A feeder's striker shaft has to park in one position, and an M8 inductive sensor tells the controller when it gets there; this piece is the sensor's target. The shaft end is 9.98 mm in diameter, stands 18.5 mm out of the side plate and has a flat 4.2 mm from its axis, which faces directly away from the sensor in the parked position. The sensor points at the axis from 21 mm away, centred 11.5 mm out from the plate, and its nut and bracket begin 28 mm from the axis. The shaft turns at up to 750 rpm indoors, and the piece comes off at each belt change. The yearly need is 100.

An inductive sensor sees steel best and at short range, so the target is mild steel with a single nose. The nose reaches 20 mm from the axis and passes the sensor at 1 mm. The rest of the outline is a 10 mm radius hub, 11 mm from the sensor, which gives a clear on and off.

The nose has a 5 mm radius and the piece is 8 mm thick, so it covers the sensor's 8 mm face. The outline is laser cut from plate, and the 10 mm bore is reamed because it has to run true on the shaft and slide off by hand.

An M4 set screw enters opposite the nose and bears on the flat. That fixes the angle, so the parked position returns after each removal. The hub leaves 5 mm of metal for its thread.

CAD program (FreeCAD, mm):

```python
"""Index cam."""

import math
import FreeCAD as App
import Part
from FreeCAD import Vector

X = Vector(1, 0, 0)
Z = Vector(0, 0, 1)
STUB_D = 10
CAM_T = 8
CAM_R = 20


def link_outline(r0, r1, length):
    """Two circles and their tangents: the plan of an arm."""
    c = (r0 - r1) / length
    s = math.sqrt(1 - c * c)
    a = Vector(r0 * c, r0 * s, 0)
    b = Vector(r0 * c, -r0 * s, 0)
    d = Vector(length + r1 * c, -r1 * s, 0)
    e = Vector(length + r1 * c, r1 * s, 0)
    edges = [
        Part.Arc(a, Vector(-r0, 0, 0), b).toShape(),
        Part.LineSegment(b, d).toShape(),
        Part.Arc(d, Vector(length + r1, 0, 0), e).toShape(),
        Part.LineSegment(e, a).toShape(),
    ]
    return Part.Face(Part.Wire(edges))


outline = link_outline(10, 5, CAM_R - 5).rotated(Vector(0, 0, 0), Z, 180)
cam = outline.extrude(Z * CAM_T)
cam = cam.cut(Part.makeCylinder(STUB_D / 2, CAM_T))
cam = cam.cut(Part.makeCylinder(4 / 2, CAM_R, Vector(0, 0, CAM_T / 2), X))

result = cam
Part.show(result)
```
